Each wheel axle of a 260 kg skid-steered robot runs in a removable housing in the hull's side. Design that housing. Distances are along the axle from the machined seat on the wall's outside, outward positive.

- Wall: 7.1 mm thick, bore 84 with a 1 mm chamfer outside, seat 120 across, six M8 threads right through it on a 102 mm circle
- Two 6206 bearings (30 × 62 × 16), from −13.2 to 2.8 and from 14.8 to 30.8, with a loose spacer ring between their outer rings
- Bronze bush, 52 outside, from 32.8 to 44.8, then a shaft seal 52 × 7
- The axle's 76 mm flange turns from 53.8 outward
- The body panels leave an opening of 62 mm radius
- Up to 8.7 kN radially on each bearing while the robot skids round
- Water jets outside; gas must not pass between housing and wall
- The hull's static charge drains through housing, bearings and axle to an antistatic tyre
- 200 a year

Bearings, bush and seal must share one axis, so everything is turned from 6061 bar. Spigot, bearing seat and the flange's face on the wall are cut in one chucking, which keeps the axle square to the wall.

The 83.96 mm spigot centres in the 84 mm bore. A 10.8 mm flange, 118 across, bears on the machined seat and takes six M8 screws. They are set in thread sealant, because their threads run through the wall outside the O-ring. The spigot carries an O-ring groove 80.8 in diameter: 2 mm cord in the 1.6 mm left is squeezed by a fifth. The groove lies clear of the bore's chamfer, so the ring seals on plain metal.

Inside, both bearings share one 62 mm bore. They go in from the hull's side against a shoulder, and a circlip groove holds them. Beyond the shoulder a 52 mm bore takes bush and seal. The nose is 76 across, which leaves 7 mm of wall round the outer bearing, and it ends 2 mm short of the axle's flange. Anodising protects it outdoors. It also insulates, so the bearing bore and the screws' seats are masked and stay bare, to let static charge drain.

CAD program (CadQuery, mm):

```python
"""Cartridge. z runs outward along the axle from the robot's middle plane; the machined seat on the wall lies at z = 214.2."""

import cadquery as cq

CLEAR = {3: 3.4, 4: 4.5, 5: 5.5, 6: 6.6, 8: 9}
HULL_Y = 215
HUB_R = 38
SPIGOT_D, CARTRIDGE_PCD, CARTRIDGE_FLANGE, CARTRIDGE_IN, CARTRIDGE_OUT = 84, 102, 10, 196, 266
SPOT_FACE = 0.8
INNER_BEARING = 201
OUTER_BEARING = 229
BUSH_Y = 247
CIRCLIP_GROOVE = 2.15
RING_ROOT, RING_GROOVE = 80.8, (210, 212.7)  # ISO 3601 groove for a 2 mm cord

INNERMOST, OUTERMOST = cq.selectors.RadiusNthSelector(0), cq.selectors.RadiusNthSelector(-1)

flange, seat, spigot, (low, high) = HULL_Y + CARTRIDGE_FLANGE, OUTER_BEARING + 16, SPIGOT_D / 2 - 0.02, RING_GROOVE

profile = [
    (31, CARTRIDGE_IN),
    (spigot, CARTRIDGE_IN),
    (spigot, low),
    (RING_ROOT / 2, low),
    (RING_ROOT / 2, high),
    (spigot, high),
    (spigot, HULL_Y - SPOT_FACE),
    (59, HULL_Y - SPOT_FACE),
    (59, flange),
    (HUB_R, flange),
    (HUB_R, CARTRIDGE_OUT),
    (26, CARTRIDGE_OUT),
    (26, BUSH_Y),
    (24.5, BUSH_Y),
    (24.5, seat),
    (31, seat),
    # DIN 472 groove
    (31, INNER_BEARING),
    (32.5, INNER_BEARING),
    (32.5, INNER_BEARING - CIRCLIP_GROOVE),
    (31, INNER_BEARING - CIRCLIP_GROOVE),
]

part = cq.Workplane("XZ").polyline(profile).close().revolve(360, (0, 0), (0, 1))
part = part.faces("<Z").edges(INNERMOST).chamfer(0.7)
part = part.faces("<Z").edges(OUTERMOST).chamfer(1)
part = part.faces(">Z").edges(INNERMOST).chamfer(0.7)
part = part.faces(">Z").edges(OUTERMOST).chamfer(1)
part = part.edges(OUTERMOST).edges(">Z").chamfer(0.5)

holes = (
    cq.Workplane("XY", origin=(0, 0, flange))
    .polarArray(CARTRIDGE_PCD / 2, 0, 360, 6)
    .circle(CLEAR[8] / 2)
    .extrude(-(CARTRIDGE_FLANGE + SPOT_FACE))
)

result = part.cut(holes)
```
